Trunk cables that enter a fibre enclosure are strapped to this plate, so that a pull from outside never reaches their connectors.
- Datum: the plate's centre.
- It is held by two M3 screws on threaded posts, 66 mm apart on the horizontal centre line. The posts hold it 4.8 mm off the enclosure's rear wall.
- Two trunks, each 6 mm thick, run along the plate with their 3 mm legs. Common cable ties up to 2.5 mm wide must pass round them and behind the plate.
- Each trunk may be pulled with 50 N along the plate.
- The next entry hole's edge is 62.5 mm from the centre.
- Indoors, dry. Two per enclosure: 48,000 a year.

Two trunks pull with 100 N together, or 50 N on each screw. Over a 3 mm screw in 1.2 mm sheet that is 50 / (3 × 1.2) = 14 MPa of bearing pressure, so ordinary thin sheet is ample.

The plate is flat, 80 x 30 mm, in galvanised DX51D. It needs no coating in a dry room, and a compound die pierces and blanks it in one stroke. Tumbling takes the burrs off edges that cables touch, and the corners are R3.

Ten slots, 8 x 3, stand in two rows 16 mm apart. A tie goes through one row, behind the plate and out of the other. Five pairs at a 12 mm pitch let each trunk be tied twice, with one to spare. The screw holes are 3.4 mm, and 7.1 mm of metal remains between them and the end slots.

The part in FreeCAD (millimetres):

```python
"""Anchor plate."""

import FreeCAD as App
import Part
from FreeCAD import Vector

SHEET = 1.2
M3_CLEAR = 3.4
ANCHOR = (80, 30)
ANCHOR_R = 3
ANCHOR_SLOT, ANCHOR_PITCH, ANCHOR_SLOTS = (8, 3), (12, 16), 5
POST_PITCH = 66


def slot(x, y):
    length, width = ANCHOR_SLOT
    r = width / 2
    c = length / 2 - r
    edges = [
        Part.LineSegment(Vector(-c, -r, 0), Vector(c, -r, 0)).toShape(),
        Part.Arc(Vector(c, -r, 0), Vector(c + r, 0, 0), Vector(c, r, 0)).toShape(),
        Part.LineSegment(Vector(c, r, 0), Vector(-c, r, 0)).toShape(),
        Part.Arc(Vector(-c, r, 0), Vector(-c - r, 0, 0), Vector(-c, -r, 0)).toShape(),
    ]
    solid = Part.Face(Part.Wire(edges)).extrude(Vector(0, 0, SHEET))
    solid.translate(Vector(x, y, 0))
    return solid


anchor = Part.makeBox(*ANCHOR, SHEET, Vector(-ANCHOR[0] / 2, -ANCHOR[1] / 2, 0))
corners = [e for e in anchor.Edges if abs(e.Vertexes[0].Z - e.Vertexes[1].Z) > SHEET / 2]
anchor = anchor.makeFillet(ANCHOR_R, corners)

cutters = [
    slot((i - (ANCHOR_SLOTS - 1) / 2) * ANCHOR_PITCH[0], y)
    for i in range(ANCHOR_SLOTS)
    for y in (-ANCHOR_PITCH[1] / 2, ANCHOR_PITCH[1] / 2)
]
cutters += [
    Part.makeCylinder(M3_CLEAR / 2, SHEET, Vector(x, 0, 0))
    for x in (-POST_PITCH / 2, POST_PITCH / 2)
]
anchor = anchor.cut(cutters)

result = anchor
Part.show(result)
```
